A two-pole DC breaker for 440 V and 10 kA puts out its arc by cutting it into short lengths, and this piece, eleven to a pole at 1.6 mm pitch, makes the cuts. Two fibre cheeks, 1 mm thick with their inner faces 11.4 mm apart, hold it by slots of 3.9 x 0.76 mm, and the housing walls outside them are 14.3 mm apart. Measured from the middle of the slots, the arc arrives from the front, where ceramic shields end 10.3 mm away, and gas leaves past ledges 5.6 mm behind; the piece must draw the arc in and stay put without further fixings, and we use 11 million a year.

Each plate has to attract the arc, split it and hold itself in the cheeks. Steel DC01 is magnetic, so the arc's own field pulls it toward the metal. At 11 million a year the plate is a flat blank, stamped and nickel plated.

The thickness is 0.76 mm to suit the slots, which leaves 1.6 - 0.76 = 0.84 mm between plates. The plate is 15.5 mm long and nearly fills the room between shields and ledges. A notch in the front edge narrows from 6.8 mm to 1.4 mm over a depth of 7 mm. It leads the arc inward, and 8.5 mm of full plate remains behind it.

The body is 11.4 mm wide, so its shoulders set the distance between the cheeks. One tab on each side, 4 mm wide, presses into the 3.9 mm slot. The tabs measure 14.1 mm across: they pass right through the cheeks and stop 0.1 mm short of each housing wall.

The model, in OpenSCAD:

```openscad
// Splitter plate. Origin between its tabs; the notch draws the arc in.

$fn = 96;

PITCH = 17.5;
WALL = 1.6;
PLAY = 0.1;
SIDE = PITCH / 2;
FLOOR = SIDE - WALL;
PLATE_T = 0.76;
PLATE_L = 15.5;
PLATE_HALF = 5.7;
PLATE_TAB = 4;
TAB_FROM_END = 5.5;
ROUND = 0.4;

front = TAB_FROM_END - PLATE_L;

module round_outer(r) {
    offset(r = r) offset(delta = -r) children();
}

module round_inner(r) {
    offset(r = -r) offset(delta = r) children();
}

module notched_plate() {
    polygon([
        [TAB_FROM_END, -PLATE_HALF],
        [TAB_FROM_END, PLATE_HALF],
        [front, PLATE_HALF],
        [front, 3.4],
        [front + 7, 0.7],
        [front + 7, -0.7],
        [front, -3.4],
        [front, -PLATE_HALF]
    ]);
}

module flat() {
    round_outer(ROUND) round_inner(ROUND) notched_plate();

    // tabs, with sharp corners where they meet the plate
    round_outer(ROUND) square([PLATE_TAB, 2 * (FLOOR - PLAY)], center = true);
}

linear_extrude(height = PLATE_T, center = true) flat();
```
